Something has to stop a toy car's axle from sliding out of its bearings on the side away from the gear. Measure from the outer face of the steel bearing bracket on that side.

- The axle is 2 mm, with a diamond knurl 2.1 mm across where this piece sits. It turns at up to 950 rpm in a 2.2 mm hole.
- Fitted, the piece leaves 0.5 mm to the bracket, and may rub on it.
- It goes on over the axle's end, whose knurl is 1.9 mm across, and must not be scored there.
- A wheel hub starts 11.9 mm out.
- A child pushes it on with the fingers, either way round.
- It must hold when the car is picked up by one wheel and the 60 g body hangs on the axle.
- 100,000 a year.

The holding load is small, 0.060 × 9.81 = 0.6 N, so an easy push matters more than a strong grip. HDPE is about a third as stiff as acetal, and pushes on with about a third of the force at the same tightness. It also slides well on steel.

The bore is 1.9 mm. It just passes the knurl at the axle's end and is then 0.1 mm tight on the 2 mm shaft, where the diamond knurl bites into it.

At 5.5 mm across, the collar covers the 2.2 mm bearing hole with 1.65 mm to spare all round. It is 2.8 mm long, which leaves 8.6 mm to the wheel. Both ends of the bore have a 0.3 mm lead-in, so it can go on either way. The outside tapers by half a degree to leave the mould.

The part in CadQuery (millimetres):

```python
"""Collar. Its end at z = 0 sits 0.5 out from the bracket's outer face; z points to the wheel."""

import cadquery as cq

DRAFT = 1
PRESS_D = 1.9                   # the bore, tight on the 2 mm axle
LEAD_IN = 0.3
COLLAR_D, COLLAR_L = 5.5, 2.8


collar = (
    cq.Workplane("XY")
    .circle(COLLAR_D / 2)
    .extrude(COLLAR_L, taper=DRAFT / 2)
    .faces(">Z")
    .workplane()
    .hole(PRESS_D)
    .edges(cq.selectors.RadiusNthSelector(0))
    .chamfer(LEAD_IN)
)

result = collar
```
